- Joins a robot's column to the hollow hub that turns it, and keeps spills out of the bearings below.
- Datum: hub face z = 0, on the axis; x forwards.
- Hub: flange Ø76, pilot Ø39.96 x 3, four M5 threads on Ø62, the first at 45°, Ø4 pin 4 high at (0, 31).
- Column, at most 20 above the hub: M5 threads at (-32, ±32) and (-32, ±55); M3 at (35.5, ±10) and (37.5, ±52); Ø4 pins 4 long at (-24, ±44).
- Cable liner Ø31.6 through the middle; M3 cable clip at (1, -30).
- Fixed collar outside: bore 160, top 8 above the hub face.
- Drip ring: pushed on from above, bore 154.5, 7 high, over an O-ring 150 x 2.5.
- Load: 8.3 kg, 7.6 N m tipping, 4.5 N m turning.
- 200 a year.

Nearly every feature is round and must run true with the hub, so this is a turned aluminium disc with its hole patterns milled afterwards. At 16 mm thick it takes screw heads sunk 6 mm from either face and keeps 10 mm of metal under each. The hub's screws go in from above, and the column's from below. The M3 pair at (35.5, ±10) ends up under the hub's flange, and the column's rear spine covers two of the hub's screws, so the column's front block goes on first, then the hub, then the spine.

A 40 mm recess, 4 mm deep, centres the disc on the hub. The hub's pin enters a radial slot, so it sets the angle without fighting the pilot. The column's pins get one reamed hole and one slot for the same reason.

The lower rim is Ø158, which leaves 1 mm to the collar all round. Above it a Ø154.3 step carries the drip ring. The O-ring groove has a Ø150.5 floor: the gap to the ring's bore is 2 mm, so the 2.5 mm cord is squeezed by a fifth and holds the ring without screws. The centre bore is 32 mm for the liner.

The part in build123d (millimetres):

```python
"""Turntable. Here z = 0 is its top face; the hub face, the brief's datum, lies at z = -16."""

import math
from functools import cache
from build123d import *

CUT = Mode.SUBTRACT
PITCH = {2: 0.4, 2.5: 0.45, 3: 0.5, 4: 0.7, 5: 0.8, 8: 1.25}
CLEARANCE = {2: 2.4, 2.5: 2.9, 3: 3.4, 4: 4.5, 5: 5.5}
HEADS = {  # diameter, height
    "ISO4762": {2: (3.8, 2), 2.5: (4.5, 2.5), 3: (5.5, 3), 4: (7, 4), 5: (8.5, 5)},
    "ISO7380": {2.5: (4.7, 1.4), 3: (5.7, 1.65), 4: (7.6, 2.2)},
    "ISO10642": {3: (6.72, 1.86), 5: (11.2, 3.1)},
    "TAPPING": {2.2: (4.2, 1.8), 2.9: (5.5, 2.4)},
}
LEAD_IN = 0.4
DOWEL, DOWEL_OUT, DOWEL_PLAY = (4, 10), 4, 0.02  # ISO 2338, pressed into one piece, with a slot in the other


def polar(radius, angle, centre=(0, 0)):
    return centre[0] + radius * math.cos(math.radians(angle)), centre[1] + radius * math.sin(math.radians(angle))


def circle(diameter, count, start=0, centre=(0, 0)):
    return [polar(diameter / 2, start + k * 360 / count, centre) for k in range(count)]


HUB_PILOT = 40
HUB_SCREWS = circle(62, 4, 45)
HUB_DOWEL = (0, 31)
CABLE_BORE = 32
TURNTABLE_D, TURNTABLE_T = 158, 16
DRIP_BORE = 154.5
DRIP_SEAT = 7
O_RING_GROOVE = (150.5, -5.2, -1.8)
SPINE_RIBS_Y = (-55, -32, 32, 55)
SPINE_ENDS, SPINE_DOWELS = [(-32, y) for y in SPINE_RIBS_Y], [(-24, -44), (-24, 44)]
TURNTABLE_CLIP = (1, -30)
TEAL_PORT = (37.5, 52)
NOSE_SCREWS = [(35.5, -10), (35.5, 10)]
SIDES = {"+z": (0, 0, 0), "-z": (180, 0, 0), "+x": (0, 90, 0), "-x": (0, -90, 0), "+y": (-90, 0, 0), "-y": (90, 0, 0)}


def on(side, level, points):
    """Places on a face that looks toward side; each point gives the two other coordinates."""
    k = "xyz".index(side[1])
    return [Location((*p[:k], level, *p[k:]), SIDES[side]) for p in points]


def outline(*corners):
    """A sketch through corners (u, v), or (u, v, radius) where the corner is rounded."""
    with BuildSketch() as sketch:
        turn = sum(a[0] * b[1] - a[1] * b[0] for a, b in zip(corners, corners[1:] + corners[:1]))
        Polygon(*[c[:2] for c in corners[::1 if turn > 0 else -1]], align=None)
        for u, v, *radius in corners:
            if any(radius):
                fillet(sketch.vertices().sort_by_distance((u, v, 0))[0], radius[0])
    return sketch.sketch


def slot(length, width, at=(0, 0), angle=0):
    with BuildSketch() as sketch:
        with Locations(at):
            SlotOverall(length, width, rotation=angle)
    return sketch.sketch


def prism(sketch, start, end, mode=Mode.ADD, along="z", taper=0):
    """Extrudes a sketch along an axis; the sketch's u and v are the two other axes in their order."""
    plane = {"z": Plane.XY.offset(start), "y": Plane.XZ.offset(-start), "x": Plane.YZ.offset(start)}[along]
    extrude(plane * sketch, (start - end) if along == "y" else (end - start), taper=taper, mode=mode)


def revolved(*profile, mode=Mode.ADD):
    """Turns corners (diameter, z), or (diameter, z, chamfer), about the z axis."""
    with BuildSketch(Plane.XZ) as sketch:
        add(outline(*[(d / 2, z) for d, z, *_ in profile]))
        for d, z, *size in profile:
            if size:
                chamfer(sketch.vertices().sort_by_distance((d / 2, z, 0))[0], size[0])
    revolve(sketch.sketch, Axis.Z, mode=mode)


def holes(places, d, depth):
    with Locations(*places):
        Cylinder(d / 2, depth, align=(Align.CENTER, Align.CENTER, Align.MAX), mode=CUT)


def tapped(places, size, depth):
    """Blind threads, with the core drilled on under the tap."""
    holes(places, size, depth)
    holes(places, size - PITCH[size], depth + 3 * PITCH[size])


def reamed(places, d, depth, drilled):
    """Pin holes, with the drill's hole running on under the reamer."""
    holes(places, d, depth)
    holes(places, d - 0.2, drilled)


def counterbored(places, size, depth, sunk):
    holes(places, CLEARANCE[size], depth)
    holes(places, math.ceil(HEADS["ISO4762"][size][0] + 0.5), sunk)


def dowel_slot(at, angle, d=DOWEL[0]):
    """Holds a dowel across its length only, so that it clocks a piece without fighting the pilot."""
    return slot(d + 1.5, d + DOWEL_PLAY, at, angle)


@cache
def make_turntable():
    t, step, (root, low, high) = TURNTABLE_T, DRIP_BORE - 0.2, O_RING_GROOVE
    with BuildPart() as part:
        revolved((CABLE_BORE, 0, LEAD_IN), (step, 0, LEAD_IN), (step, high), (root, high), (root, low), (step, low), (step, -DRIP_SEAT), (TURNTABLE_D, -DRIP_SEAT),
                 (TURNTABLE_D, -t, LEAD_IN), (HUB_PILOT, -t, LEAD_IN), (HUB_PILOT, 4 - t), (CABLE_BORE, 4 - t))
        prism(dowel_slot(HUB_DOWEL, 90), -t, DOWEL_OUT + 1 - t, CUT)
        reamed(on("+z", 0, SPINE_DOWELS[:1]), DOWEL[0], DOWEL_OUT + 2, DOWEL_OUT + 4)
        prism(dowel_slot(SPINE_DOWELS[1], 90), -DOWEL_OUT - 1, 0, CUT)
        tapped(on("+z", 0, [TURNTABLE_CLIP]), 3, 7)
        counterbored(on("+z", 0, HUB_SCREWS), 5, t, 6)
        counterbored(on("-z", -t, SPINE_ENDS), 5, t, 6)
        counterbored(on("-z", -t, [(TEAL_PORT[0], k * TEAL_PORT[1]) for k in (-1, 1)] + NOSE_SCREWS), 3, t, 6)
    return part.part


result = make_turntable()
```
